- The moving half of a telescopic column that lifts a robot's torso by 150 mm.
- Datum: centre of the top face; depths run downward, y fore and aft.
- Top: the torso frame, by M6 screws at (±42, ±27).
- Foot, 260 down: a nut plate on the same pattern. A 48 mm round keeper and a 12 mm screw stand up inside.
- Fixed outer tube: 109 x 79 inside. Pads between the tubes take up 4 mm a side.
- Pads: one in the middle of each face, 174 and 247 down. Each has two 8.08 mm pegs, level, 13 either side of centre, pressed in and reaching 2.1 to 2.9 deep.
- A magnet, 8 x 3, sits in the front face, 215 down.
- Loads: 128 N of weight, and a 100 N push fore or aft, 285 above the top.
- 40 a year.

The pads leave 109 - 8 by 79 - 8, so the tube is 101 x 71 outside. It is extruded in 6063-T6, sawn to 260, tapped and reamed. The year's need is only about 10 m of profile, but the die is a simple tool, and it puts the screw seats into the section.

Those seats are solid 14 mm lobes in the inner corners, tapped M6 and 15 deep at both ends. They leave the middle free for the 48 mm keeper, and they start 3 mm beyond the nearest peg holes.

Bending of the whole section is light. At the upper pads the push gives 100 x 459 = 45,900 N mm on more than 20,000 mm³, or less than 2.3 MPa. The wall itself works harder, as the pads press on the middle of its faces. They stand 73 apart, so the upper one takes 45,900 / 73 + 100 = 729 N. As a long plate held at the lobes, the 2.5 mm wall then sees about 729 / 2.5² = 117 MPa, and 6063-T6 yields at some 170. The lower one takes 45,900 / 73 = 629 N, but its middle is only 13 mm from the open foot, where there is wall on one side only to share the load. That about doubles the stress, to 2 x 629 / 2.5² = 201 MPa, so the wall as drawn is too thin there. It must grow inward to 3 mm before the die is cut, which brings the foot to 2 x 629 / 3² = 140 MPa and also gives the pegs depth to hold.

Sixteen peg holes and the magnet's are reamed to 8 mm, so that the pegs press in.

The model, in CadQuery:

```python
"""Inner lift tube, drawn at its height in the robot with the lift up: z runs upward, the centre of the top face lies at z = 672, and the front is at -y."""

import cadquery as cq

SIDES = (1, -1)


def corners(x, y):
    return [(x, y), (-x, y), (-x, -y), (x, -y)]


INNER_TUBE = (101, 71)
TUBE_WALL = 2.5
INNER_FOOT = 412
FRAME_Z = 672
INNER_BOLTS = corners(42, 27)
SLIDER_ZS = (425, 498)
PEG_D = 8
PEG_PITCH = 26
MAGNET_Z = 457


def tube(size, spots, lobe, z, length):
    """A box section with a solid lobe for screws at each corner, inside the box."""
    foot = cq.Workplane("XY", origin=(0, 0, z))
    outside = foot.rect(*size).extrude(length).edges("|Z").fillet(3)
    cavity = (
        foot.rect(size[0] - 2 * TUBE_WALL, size[1] - 2 * TUBE_WALL)
        .extrude(length)
        .edges("|Z")
        .fillet(1)
    )
    lobes = foot.pushPoints(spots).rect(lobe, lobe).extrude(length).edges("|Z").fillet(3)
    return outside.cut(cavity).union(lobes)


def bolt_holes(z, depth):
    return cq.Workplane("XY", origin=(0, 0, z)).pushPoints(INNER_BOLTS).circle(6 / 2).extrude(depth)


PEGS = [(s * PEG_PITCH / 2, z) for z in SLIDER_ZS for s in SIDES]

# Each slider peg hole runs through both opposite walls
pegs_x = cq.Workplane("YZ").pushPoints(PEGS).circle(PEG_D / 2).extrude(INNER_TUBE[0], both=True)
pegs_y = cq.Workplane("XZ").pushPoints(PEGS).circle(PEG_D / 2).extrude(INNER_TUBE[1], both=True)
magnet = (
    cq.Workplane("XZ", origin=(0, -INNER_TUBE[1] / 2, MAGNET_Z))
    .circle(PEG_D / 2)
    .extrude(-TUBE_WALL)
)

result = (
    tube(INNER_TUBE, INNER_BOLTS, 14, INNER_FOOT, FRAME_Z - INNER_FOOT)
    .cut(bolt_holes(INNER_FOOT, 15))
    .cut(bolt_holes(FRAME_Z, -15))
    .cut(pegs_x)
    .cut(pegs_y)
    .cut(magnet)
)
```
